- Couples a clock's centre wheel to the arbor of the hands, and slips when the owner sets them. Wanted slip torque: 5 to 20 mN m.
- Datum: the wheel's back face. The wheel's solid rim runs from radius 7.2 to 9.0; inside it are openings and four arms.
- The arbor has a shoulder 0.8 mm behind the datum, and behind that it is 1.22 mm across. A 2.7 mm collar is pressed on afterwards and backs this part up.
- The wheel's hub stands 0.1 mm behind the datum.
- The wheel turns freely on the arbor. Its pinion bears forward on another shoulder of the arbor, 2.5 mm across and 9 mm in front of the datum.
- A neighbouring pinion's leaves come within 9.2 mm of the axis.
- The rubbing faces see a little oil. Slip is a few turns at a time.
- Quantity: 20,000 a year.

Slip torque is force times friction times radius, so pressing far out on the rim needs the least force. Three legs share it evenly and always sit flat. I stamp the star from 0.2 mm spring steel and bend the legs down.

The hub is 4.2 mm across with a 1.2 mm bore, pressed against the arbor's shoulder. The legs are 2.5 mm wide, bend 2.5 mm from the axis and drop 0.8 mm to touch the rim at 8.2 mm. They stay 0.9 mm clear of the pinion.

The legs flex from the collar's edge, 1.35 mm from the axis, so each is 6.9 mm long and has a rate of about 3.1 N/mm. With the fitted shape as drawn, 0.7 mm of extra set in the bends gives 2.2 N a leg. Three legs at a friction of 0.15 and 8.2 mm make about 8 mN m, and the shoulder in front of the wheel's pinion adds a little. The legs then see some 910 MPa, fine for spring steel. Friction is a guess, so the set is tuned on samples.

CAD program (FreeCAD, mm):

```python
"""Friction spring. Three legs, bent down onto the centre wheel's rim.

Drawn as fitted. z = 0 is the hub's front face, on the arbor's shoulder; the datum,
the wheel's back face, is at z = -0.8. +z points to the back.
"""

from math import asin, cos, degrees, radians, sin, tan
import FreeCAD as App
import Part
from FreeCAD import Vector


def polar(r, angle, about=(0, 0)):
    return about[0] + r * cos(radians(angle)), about[1] + r * sin(radians(angle))


SLIM_SEAT = 1.2
STAR_T, STAR_R, STAR_LEG, STAR_HUB, STAR_BEND, STAR_RADIUS, STAR_RISE = 0.2, 8.3, 2.5, 2.1, 2.5, 2, 0.8
STAR_ANGLE = degrees(asin(STAR_RISE / (STAR_R - STAR_BEND)))

bend = (STAR_BEND, STAR_T / 2)
tip = polar(STAR_R - STAR_BEND, -STAR_ANGLE, bend)
# both faces of the bend share one centre
centre = (STAR_BEND - (STAR_RADIUS + STAR_T / 2) * tan(radians(STAR_ANGLE / 2)), -STAR_RADIUS)


def point(p):
    return Vector(p[0], -STAR_LEG / 2, p[1])


outer = [point(polar(STAR_RADIUS + STAR_T, 90 - a, centre)) for a in (0, STAR_ANGLE / 2, STAR_ANGLE)]
inner = [point(polar(STAR_RADIUS, 90 - a, centre)) for a in (STAR_ANGLE, STAR_ANGLE / 2, 0)]
tip_outer = point(polar(STAR_T / 2, 90 - STAR_ANGLE, tip))
tip_inner = point(polar(-STAR_T / 2, 90 - STAR_ANGLE, tip))

outline = Part.Wire([
    Part.makeLine(point((0, 0)), point((0, STAR_T))),
    Part.makeLine(point((0, STAR_T)), outer[0]),
    Part.Arc(*outer).toShape(),
    Part.makeLine(outer[2], tip_outer),
    Part.makeLine(tip_outer, tip_inner),
    Part.makeLine(tip_inner, inner[0]),
    Part.Arc(*inner).toShape(),
    Part.makeLine(inner[2], point((0, 0))),
])
leg = Part.Face(outline).extrude(Vector(0, STAR_LEG, 0))

spring = Part.makeCylinder(STAR_HUB, STAR_T)
for angle in (0, 120, 240):
    spring = spring.fuse(leg.rotated(Vector(0, 0, 0), Vector(0, 0, 1), angle))
spring = spring.cut(Part.makeCylinder(SLIM_SEAT / 2, 3 * STAR_T, Vector(0, 0, -STAR_T)))

result = spring.removeSplitter()
Part.show(result)
```
